A hand vacuum's dust cup is open at the rear. One removable part must close it and carry the filter, so that both come out together for washing.
- Cup mouth: 84.4 mm wide and about 80 mm high, with a crowned top, round corners and a 1.8 mm wall. A silicone ring must seal against the inside of that wall. It is 1.35 mm thick along the straight sides and thickens to about 1.65 mm in the upper corners and 1.58 mm in the lower ones.
- The filter is a tapered nonwoven sleeve with a closed end, 42 mm long. Inside it measures 44 mm at its mouth, narrowing by 4° a side. It needs support from within against suction of up to 2.5 kPa when clogged.
- The filter's axis lies 35.4 mm above the mouth's lower edge. Cleaned air leaves rearward through a foam ring of 42 mm bore and 54 mm outside, which presses on this part.
- An inlet flap leaves 50 mm of depth free inside the cup.
- Water, dust, drops onto a kitchen floor. 30,000 a year.

Since it is washed and now and then dropped, the holder is polypropylene, which takes up hardly any water and bends before it cracks. One moulding makes plate, spigot and cage.

The plate follows the cup's outline and is 1.8 mm thick. In front of it a spigot 1.4 mm thick reaches 4 mm into the cup. It leaves a gap to the wall of 1.1 mm along the straight sides and about 1.35 mm in the upper corners and 1.28 mm in the lower ones. The ring thickens likewise, so it is squeezed by about a fifth all round.

The cage is 42 mm long and tapers by 4° like the sleeve, which therefore slips on and seats tight. Six windows leave ribs about 3 mm wide and 1.6 mm thick. At 2.5 kPa a rib carries some 2 N over 36 mm, or about 7 MPa even as a simply supported beam. The cage opens rearward about 41 mm wide, just inside the foam ring. The windows run out to the cage's end, so cavity and core shut on the cone and no slides are needed.

The part in FreeCAD (millimetres):

```python
"""Filter holder. A plate that shuts the cup, with a spigot for its seal and a cage for the filter.

The cup's mouth lies at x = 20, with its lower edge at z = 26.6; +x points rearward and +z up."""

import math
import FreeCAD as App
import Part
from FreeCAD import Vector

SIDES = (-1, 1)
FAN_Z = 62
CUP_WALL = 1.8
CUP_REAR = 20
CUP_HALF = 42.2
CUP_Z = 26.6
CUP_PLATE = 1.8
CUP_BACK = [(-65, 70, 4), (-55, 81, 6), (-38, 92, 8), (-15, 101.5, 9), (20, 106.5, 9), (30, 107, 9)]
FILTER_R, FILTER_L, FILTER_TAPER = 23, 42, 4


def along(rows, x):
    """A row's numbers at x, on a fair curve through the rows."""
    k = min(max(sum(r[0] <= x for r in rows) - 1, 0), len(rows) - 2)

    def rate(i, j):
        a, b, c = rows[min(max(i - 1, 0), len(rows) - 3):][:3]
        left, right = (b[j] - a[j]) / (b[0] - a[0]), (c[j] - b[j]) / (c[0] - b[0])
        return left + (right - left) * (2 * rows[i][0] - a[0] - b[0]) / (c[0] - a[0])

    h = rows[k + 1][0] - rows[k][0]
    t = (x - rows[k][0]) / h
    return [(1 + 2 * t) * (1 - t) ** 2 * rows[k][j] + t * (1 - t) ** 2 * h * rate(k, j) + t * t * (3 - 2 * t) * rows[k + 1][j] + t * t * (t - 1) * h * rate(k + 1, j) for j in range(1, len(rows[0]))]


def slope(angle):
    return math.tan(math.radians(angle))


def polar(r, angle):
    return r * math.cos(math.radians(angle)), r * math.sin(math.radians(angle))


def outline(points):
    """A closed polygon."""
    return Part.makePolygon(points + points[:1])


def bezier(*poles):
    curve = Part.BezierCurve()
    curve.setPoles(list(poles))
    return curve.toShape()


def line(a, b):
    return Part.LineSegment(a, b).toShape()


def bow(a, middle, b):
    return bezier(a, middle * 2 - (a + b) * 0.5, b)


def vault(x, half, bottom, top, crown, inset):
    """An outline across x, as the cup has it: round feet, upright sides and a crowned back."""
    half, bottom, foot, shoulder = half - inset, bottom + inset, 6 - 0.7 * inset, 5 + 0.75 * crown - 0.6 * inset
    back = lambda y: top - crown * (y / half) ** 2
    p = lambda y, z: Vector(x, y, z)
    edges = [bow(p(shoulder - half, back(half - shoulder)), p(0, top), p(half - shoulder, back(half - shoulder)))]
    high = back(half) + crown * (shoulder / half) ** 2
    for s in SIDES:
        edges += [bezier(p(s * (half - shoulder), back(half - shoulder)), p(s * half, high), p(s * half, high - shoulder)),
                  line(p(s * half, high - shoulder), p(s * half, bottom + foot)),
                  bezier(p(s * half, bottom + foot), p(s * half, bottom), p(s * (half - foot), bottom))]
    sole = line(p(half - foot, bottom), p(foot - half, bottom))
    return Part.Wire([edges[0], *edges[4:], sole, *edges[3:0:-1]])


def back_at(rows, x, depth):
    """Height and crown of a back, depth under its surface."""
    top, crown = along(rows, x)
    return top - depth * math.hypot(1, along(rows, x + 0.5)[0] - along(rows, x - 0.5)[0]), crown


def cup_section(depth, at):
    """The end view of the cup's mouth, depth under its surface, drawn at x = at."""
    return vault(at, CUP_HALF, CUP_Z, *back_at(CUP_BACK, CUP_REAR, depth), depth)


def cup_band(outer, inner, x0, x1, draft=0.0):
    """A ring that follows the cup's mouth, between two depths under its surface, from x0 to x1."""
    ring = lambda depth, lean, more: Part.makeLoft([cup_section(depth, x0 + more), cup_section(depth + lean, x1 - more)], True, True)
    return ring(outer, draft, 0).cut(ring(inner, -draft, 0.5))


FILTER_PLANE = App.Placement(Vector(CUP_REAR, 0, FAN_Z), App.Rotation(Vector(0, 1, 0), Vector(0, 0, -1), Vector(-1, 0, 0)))
CAGE_WALL, CAGE_FOOT, CAGE_RIBS = 1.5, 6, 6


def cage_r(z):
    return FILTER_R - 1 - z * slope(FILTER_TAPER)


def cage_bore(end):
    """The room inside the cage, which has three flats to each rib."""
    return Part.makeLoft([outline([Vector(*polar(cage_r(z) - CAGE_WALL + 0.15, 120 / CAGE_RIBS * k), z) for k in range(3 * CAGE_RIBS)]) for z in (-2, end)], True, True)


def window_outline(z):
    """A window's triangle at z, which narrows towards the cage's foot."""
    inset = (FILTER_L + 1 - z) * slope(0.8)
    x, y = polar(30, 27.5)
    angle = math.atan2(y, x - 3)
    tip, far = 3 + inset / math.sin(angle), x - inset
    half = (far - tip) * math.tan(angle)
    return outline([Vector(tip, 0, z), Vector(far, -half, z), Vector(far, half, z)])


cage = Part.makeCone(cage_r(-1), cage_r(FILTER_L), FILTER_L + 1, Vector(0, 0, -1))
window = Part.makeLoft([window_outline(CAGE_FOOT), window_outline(FILTER_L + 1)], True, True).cut(cage_bore(FILTER_L + 2))
for k in range(CAGE_RIBS):
    cage = cage.cut(window.rotated(Vector(0, 0, 0), Vector(0, 0, 1), 360 / CAGE_RIBS * k))

part = Part.makeLoft([cup_section(depth, CUP_REAR + x) for depth, x in ((0, 0), (0, 1), (CUP_PLATE - 1, CUP_PLATE))], True, True)
part = part.fuse(cup_band(CUP_WALL + 1.1, CUP_WALL + 2.5, CUP_REAR + 0.5, CUP_REAR - 4, 0.06))
part = part.fuse(cage.transformed(FILTER_PLANE.toMatrix()))
part = part.cut(cage_bore(FILTER_L - CAGE_WALL).transformed(FILTER_PLANE.toMatrix()))

result = part.removeSplitter()
Part.show(result)
```
